Heavy forearms are part of this robot figure's look; this is the left one, made 100 times a year. Its datum is the lower elbow pivot, which runs sideways. A link 10 mm wide comes down to it, reaching 5 mm ahead of the pivot, 7 mm behind and 5.2 mm below; its lower front corner is bevelled and turns within 6.3 mm. The link's upper pivot is 16.6 mm higher, in the upper arm, which ends 9.8 mm above the datum when the elbow is straight. The forearm folds 78 degrees forward and must stop within 7 degrees past straight. An M3 x 16 screw from the outer side threads into the link and pulls with 53 N; under its head lie two 8 mm disc springs and a 7 mm washer. The wrist is an 11 mm ball on a 6 mm stem, centred 23.2 mm below and 4 mm behind the datum, and the fist begins 10.3 mm below the ball. A standard cap, 13 mm wide, closes the ball from the rear and reaches 15.5 mm above its centre, where the cap's heel rests 2.2 mm behind that centre; its 2.9 x 13 tapping screw sits 9.5 mm above the ball and pulls with 38 N.

Fork and ball socket have to share 35 mm of length. The fork's slot is 10.8 mm wide and hollowed to a 7 mm radius round the pivot, which leaves 0.7 mm to the link's lower front corner as it turns. A web 7.7 mm behind the pivot stops the forearm 6.5 degrees past straight. The outer cheek has a 9 mm friction ring and the sunk screw head, and the inner one is blind.

Below, a solid block holds the wrist's front cup, and a rib carries the cap's screw and heel. The forearm ends 5 mm below the ball, which leaves 5.3 mm to the fist for tilting.

The outside tapers from 26.8 to 20.5 mm in a curve and is 20.5 mm deep. I print it upright in PA12 powder, so that the curved sides come out smooth. Walls are 1.5 mm, growing to 2 mm at the curved sides, and the powder leaves through the cap's window, so no extra hole is needed. The cheeks' upper front edge is bevelled by 4.2 mm.

CAD program (CadQuery, mm):

```python
"""Left forearm. A tapered shell with curved sides, the bevelled elbow fork above and the wrist socket below.

The origin is in the forearm's middle, 4 mm behind the lower elbow pivot; x points outward, y to the rear and z up."""

import math
import cadquery as cq

WALL = 1.5
GAP, LEAD = 0.4, 0.4  # between free faces; lead-in on holes, slots, forks and pilots
SCREW_L = 16
TAPPING_L = 13
TAPPING_PILOT = 2.3
WASHER_T = 0.5
DISC_H = 0.55
HOLE_D, WELL_D, WELL_FLOOR, TIP_ROOM = 3.4, 8.6, 2.3, 1  # a screw's hole, and the well that sinks its head and centres springs and washer
# How far each joint's screw squeezes the two disc springs under its head; after each, the force in N and the holding torque in N mm
SQUEEZE = {
    "ankle": 0.35,  # 100, 155
    "knee": 0.35,  # 100, 155
    "hip": 0.3,  # 90, 165
    "waist": 0.15,  # 53, 95
    "shoulder": 0.3,  # 90, 105
    "arm": 0.15,  # 53, 65
    "elbow": 0.15,  # 53, 65
    "neck": 0.1,  # 38, 45
    "wrist": 0.1,  # 38, 45
}
TONGUE_W = 10
ARM_RING_R = 4.5
RING_W = 1.5
BALL_D = 11
CUP_Y, CUP_END, CUP_LIP = 3, 6, 3  # a cup's rim and floor, and its lip on the stem's side, from the ball's centre
BALL_SUNK, ENTRY_D, ENTRY_SHIFT = 5, 11.5, 1.3  # with the cap off, the ball goes in this far behind its place
CAP_W = 13
CAP_END = 15.5
CAP_SCREW_Z = 9.5
CAP_SEAT = 6.2
HEEL_H = 0.8
CAP_RIB_W = 6.5
CAP_RIB_FRONT = -9
THIGH_D = 23
TORSO_D = 24
ELBOW_Y = -4  # both pivots lie forward of the arm's middle, so that the elbow folds past a right angle however they share it
LINK_BACK = 7
LINK_PLAY = 0.7
FORE_D, FORE_TOP, FORE_END, FORE_WAIST, FORE_FLOOR = 20.5, 7, -28.2, -12.2, -3.9
FORE_W, FORE_WAIST_W, FORE_END_W, FORE_R = 26.8, 24.8, 20.5, 3.5
FORE_BEVEL, FORE_TOP_R = 4.2, 3  # the bevel over the front of the cheeks, and its blend into their top
FORE_BACK_TOP = 5.7  # the cheeks fall to the height of the web behind the link
FORE_HOLLOW_R = 7  # room for the link's corners
LINK_STOP = ELBOW_Y + LINK_BACK + LINK_PLAY
FORE_L = -FORE_END - BALL_SUNK
SLOT_W = TONGUE_W + 2 * GAP
STACK = WASHER_T + 2 * DISC_H - max(SQUEEZE.values())
REARWARD = (True, False, False)


def mirrored(half):
    """The points of one half and their mirror images."""
    return half + [(-u, v) for u, v in reversed(half) if u]


def turned(points):
    """A solid about z from points (radius, height)."""
    return cq.Workplane("XZ").polyline(points).close().revolve(360, (0, 0, 0), (0, 1, 0))


def pivot(tool, y=0, z=0):
    """The tool, turned from z to x, in the middle of a bore that runs along x."""
    return tool.rotate((0, 0, 0), (0, 1, 0), 90).translate((0, y, z))


def screw_way(seat, face, length):
    """A screw's way down z: a well from the face, which narrows to the washer's seat, then a hole that ends past the tip."""
    well, hole, end = WELL_D / 2, HOLE_D / 2, seat + STACK - length - TIP_ROOM
    return turned([(0, face + WALL), (well + LEAD, face + WALL), (well + LEAD, face), (well, face - LEAD), (well, seat + WASHER_T), (well - WASHER_T, seat),
                   (hole + LEAD, seat), (hole, seat - LEAD), (hole, end), (0, end)])


def friction_ring(r, width):
    """The raised ring on the cheek at +z that a tongue of that width rubs on."""
    face = width / 2
    return turned([(r - RING_W, face), (r, face), (r + GAP, face + GAP), (r - RING_W - GAP, face + GAP)])


def fork_bore(width, face, length=SCREW_L):
    """A screw's way through a fork round a tongue of that width: sunk in the cheek at +z, blind in the other."""
    r, inner = HOLE_D / 2, -width / 2 - GAP
    lead = turned([(0, inner), (r + LEAD, inner), (r, inner - LEAD), (0, inner - LEAD)])
    return screw_way(width / 2 + WELL_FLOOR, face, length).union(lead)


def cup():
    """The cone along z that touches a ball about the origin."""
    apex = BALL_D / math.sqrt(2)
    return turned([(0, CUP_Y), (apex - CUP_Y, CUP_Y), (apex - CUP_END, CUP_END), (0, CUP_END)])


def socket_boss():
    """What a hollow link keeps solid about a ball: a block for the front cup, and a rib for the cap's screw and heel."""
    top, front = BALL_D / 2 + GAP, (0, CAP_RIB_FRONT, -BALL_SUNK)
    block = cq.Workplane(origin=front).box(CAP_W, -CUP_Y - CAP_RIB_FRONT, BALL_SUNK + top + WALL, centered=REARWARD)
    rib = cq.Workplane(origin=front).box(CAP_RIB_W, CUP_Y - HEEL_H - CAP_RIB_FRONT, BALL_SUNK + CAP_END + GAP, centered=REARWARD)
    return block.union(rib)


def ball_socket(mouth, flare=LEAD):
    """About the ball's centre: the front cup, the ball's way in from -z, and the cap's window to the rear."""
    room, floor = BALL_D / 2 + GAP, -CUP_LIP - GAP
    chamber = cq.Workplane(origin=(0, -CUP_Y, floor)).box(2 * room, 2 * CUP_Y, room - floor, centered=REARWARD)
    window = cq.Workplane(origin=(0, CUP_Y - HEEL_H, floor)).box(CAP_W + 2 * GAP, TORSO_D, CAP_END + GAP - floor, centered=REARWARD)
    wide = ENTRY_D + 2 * (flare + LEAD)
    entry = (
        cq.Workplane(origin=(0, ENTRY_SHIFT / 2, -CUP_LIP))
        .slot2D(ENTRY_SHIFT + ENTRY_D, ENTRY_D, 90)
        .workplane(offset=flare - mouth + CUP_LIP)
        .slot2D(ENTRY_SHIFT + ENTRY_D, ENTRY_D, 90)
        .workplane(offset=-flare - LEAD)
        .slot2D(ENTRY_SHIFT + wide, wide, 90)
        .loft(ruled=True)
    )
    r, top, end = TAPPING_PILOT / 2, CUP_Y - HEEL_H, CAP_SEAT + STACK - TAPPING_L - TIP_ROOM
    pilot = turned([(0, top), (r + LEAD, top), (r, top - LEAD), (r, end), (0, end)])
    return (
        cup().rotate((0, 0, 0), (1, 0, 0), 90)
        .union(chamber)
        .union(window)
        .union(entry)
        .union(pilot.rotate((0, 0, 0), (1, 0, 0), -90).translate((0, 0, CAP_SCREW_Z)))
    )


def fork_lead(z, inward, back):
    """The lead-in on both cheeks at a fork's open end, as far to the rear as y = back."""
    return (
        cq.Workplane("XZ", origin=(0, back, 0))
        .polyline(mirrored([(SLOT_W / 2 + LEAD, z), (SLOT_W / 2, z + inward * LEAD)]))
        .close()
        .extrude(back + THIGH_D)
    )


wrist, room_top, back = (0, 0, -FORE_L), -FORE_HOLLOW_R - WALL, FORE_D / 2

side = (
    cq.Workplane("YZ", origin=(-FORE_W, 0, 0))
    .polyline([(-back, FORE_END), (back, FORE_END), (back, FORE_BACK_TOP), (LINK_STOP, FORE_TOP), (FORE_BEVEL - back, FORE_TOP), (-back, FORE_TOP - FORE_BEVEL)])
    .close()
    .extrude(2 * FORE_W)
    .edges(cq.selectors.NearestToPointSelector((0, FORE_BEVEL - back, FORE_TOP)))
    .fillet(FORE_TOP_R)
)

slot = (
    cq.Workplane("YZ", origin=(-SLOT_W / 2, 0, 0))
    .moveTo(LINK_STOP - FORE_D, FORE_FLOOR)
    .rect(FORE_D, FORE_D, centered=False)
    .extrude(SLOT_W)
    .moveTo(0, FORE_BACK_TOP)
    .rect(FORE_D, FORE_D, centered=False)
    .extrude(SLOT_W)
    .moveTo(ELBOW_Y, 0)
    .circle(FORE_HOLLOW_R)
    .extrude(SLOT_W)
)

# the room inside
room_end = FORE_END + WALL
low, high = (
    cq.Sketch().rect(width - 2 * WALL, FORE_D - 2 * WALL).vertices().fillet(FORE_R - WALL)
    for width in (FORE_END_W, FORE_WAIST_W)
)
room = (
    cq.Workplane(origin=(0, 0, room_end))
    .placeSketch(low, high.moved(cq.Location(cq.Vector(0, 0, room_top - room_end))))
    .loft(ruled=True)
    .cut(socket_boss().translate(wrist))
)

forearm = (
    cq.Workplane("XZ", origin=(0, back, 0))
    .moveTo(-FORE_W / 2, FORE_TOP)
    .lineTo(FORE_W / 2, FORE_TOP)
    .threePointArc((FORE_WAIST_W / 2, FORE_WAIST), (FORE_END_W / 2, FORE_END))
    .lineTo(-FORE_END_W / 2, FORE_END)
    .threePointArc((-FORE_WAIST_W / 2, FORE_WAIST), (-FORE_W / 2, FORE_TOP))
    .close()
    .extrude(FORE_D)
    .faces("<Y")
    .edges("%CIRCLE")
    .fillet(FORE_R)
    .intersect(side)
    .cut(slot)
    .cut(fork_lead(FORE_TOP, -1, LINK_STOP))
    .cut(room)
    .union(pivot(friction_ring(ARM_RING_R, TONGUE_W), ELBOW_Y))
    .cut(pivot(fork_bore(TONGUE_W, FORE_W / 2), ELBOW_Y))
    .cut(ball_socket(BALL_SUNK).translate(wrist))
)

result = forearm
```
